Needed: 400,000 a year, two per lock, for the deepest cuts of a padlock's key. The pin rides on the key and must bring its outer end to the joint between the turning plug and the body.

Distances are from the plug's axis, positive toward the driver:
- The pin slides in a 2.5 mm hole in the plug.
- The root of the key's cut lies at −0.58. It has a 2.5 mm radius and flanks at 38°.
- The plug's surface is at 4.47 and the body's bore at 4.5. With the key in, the joint must lie no more than 0.1 mm below the bore.
- The plug then turns 60°, and the pin's end sweeps along the bore.
- A light spring, under 1 N, presses on it through the driver.
- The key slides under it at every use. Damp may get in.

The key's root and the bore settle the length: 5.0 mm puts the outer end at 4.42, which is 0.08 mm under the bore and 0.05 mm under the plug's surface.

Brass C360, turned from wire and tumbled, is easy to make in this number and does not rust. At 2.42 mm the pin has 0.08 mm of play in its hole.

The inner tip is a full half-round of 1.21 mm radius. That fits inside the 2.5 mm root of the cut and climbs the 38° flanks as the key slides.

The outer end is domed to 3.5 mm radius. Across the pin's width the bore's surface falls by 0.17 mm, so a flat end would strike with its rim. The dome falls by 0.22 mm and meets the bore near its centre. A 0.25 mm radius rounds the rim.

The model, in CadQuery:

```python
"""Long key pin."""

from math import sqrt
import cadquery as cq

CODE_STEP = 0.5
PIN_D, DOME_R, PIN_RIM_R = 2.42, 3.5, 0.25
LONGEST_PIN = 5


def key_pin_section(step):
    """Half section from the round tip at z = 0 to the domed end."""
    r, length = PIN_D / 2, LONGEST_PIN - step * CODE_STEP
    dome_z = length - DOME_R
    rim = dome_z + sqrt(DOME_R**2 - r**2)
    return (
        cq.Workplane("XZ")
        .moveTo(0, 0)
        .threePointArc((r * sqrt(0.5), r - r * sqrt(0.5)), (r, r))
        .lineTo(r, rim)
        .threePointArc((r / 2, dome_z + sqrt(DOME_R**2 - (r / 2) ** 2)), (0, length))
        .close()
    )


step = 0

pin = key_pin_section(step).revolve(360, (0, 0, 0), (0, 1, 0))
pin = pin.faces("%CYLINDER").edges(">Z").fillet(PIN_RIM_R)

result = pin
```
